- Job: carry the foot of a scanning robot's camera tower to two posts of its base.
- Datum: midway between the posts, on the base's top plate. x points inboard, y forward.
- Posts at (0, ±152). On each, a hexagon nut, 13 across flats, stands 24 mm high.
- A jack screw's head, 13 across flats and 5.3 high, stands at (26, -70).
- A 5 mm deck lies 29 mm above the top plate. An M8 screw through it into each nut clamps it down on this piece. On it stands an 80 x 80 column, centred at (25, -20), with four M8 threads, 20 deep, on a 40 mm square.
- Room: 15 mm outboard of the posts, 85 mm inboard, 170 mm forward and 166 mm aft, where a screw's head stands under the deck.
- Load: a push on the tower puts 150 N m on the column's foot, fore and aft.
- Dry indoor use; 170 a year.

The column stands between two posts 304 mm apart, so the piece is a plain beam filling the 29 mm under the deck. I saw it from 6061-T6 flat bar, 72 x 328 mm, face it to 29 mm and drill it.

The foot's moment gives 150 N m / 0.304 m = 493 N at each post, and at most 75 N m by the column's screws. Counting both 19 mm countersinks as cut right through, the section there is 34 x 29 mm: 75,000 / 4,766 = 16 MPa. The height comes from the gap, not from strength.

Four 9 mm holes, countersunk from below, let screws draw the column down through the deck, with their heads clear of the top plate. Three 16 mm bores drop over the two nuts and the jack screw. A nut measures 15 mm over its corners, so the end bores also locate the beam. They leave 4 mm of metal at its ends.

The part in build123d (millimetres):

```python
"""Tower beam. Lies under the deck from post to post; four screws draw the foot of the column (the spine) down on it.

The origin is the robot's middle, level with the top plate's upper face: the brief's datum lies at x = -190.
"""

from build123d import *

BAND_Z = 256
TOWER_Y = -20
ARM_X = 154
ARM_T = 20
SPRING_Y = -70
TOP_Z = 221
TOP_T = 6
POSTS = [(x, y) for x in (-190, 190) for y in (-152, 152)]
SPACER_BORE = 16
SPRINGS = [(s * (ARM_X + ARM_T / 2), SPRING_Y) for s in (-1, 1)]
SPINE_X = -165
SPINE_SLOT = 20
BEAM_X, BEAM_W, BEAM_L, BEAM_SINK_D = -168, 72, 328, 19
LOW = (Align.CENTER, Align.CENTER, Align.MIN)
DOWN = (0, 0, -1)


def grid(w, h, x=0, y=0):
    """The corners of a rectangle; two points if it has no width or no height."""
    return sorted({(x + a * w / 2, y + b * h / 2) for a in (-1, 1) for b in (-1, 1)})


def seat(point, way, x_dir=None):
    """A place whose z points along `way`."""
    return Plane(origin=point, x_dir=x_dir, z_dir=way).location


SPACER_L = BAND_Z - TOP_Z - TOP_T
SPINE_CORES = grid(2 * SPINE_SLOT, 2 * SPINE_SLOT)
CORE_BOLTS = [(SPINE_X + x, TOWER_Y + y) for x, y in SPINE_CORES]
BEAM_PILOTS = POSTS[:2] + SPRINGS[:1]  # over two post nuts and a jack screw's head

with BuildPart() as beam:
    with Locations((BEAM_X, 0)):
        Box(BEAM_W, BEAM_L, SPACER_L, align=LOW)
    with Locations(*[seat((x, y, 0), DOWN) for x, y in BEAM_PILOTS]):
        CounterSinkHole(SPACER_BORE / 2, SPACER_BORE / 2 + 1, counter_sink_angle=90)
    with Locations(*[seat((x, y, 0), DOWN) for x, y in CORE_BOLTS]):
        CounterSinkHole(4.5, BEAM_SINK_D / 2, counter_sink_angle=90)

result = beam.part
```
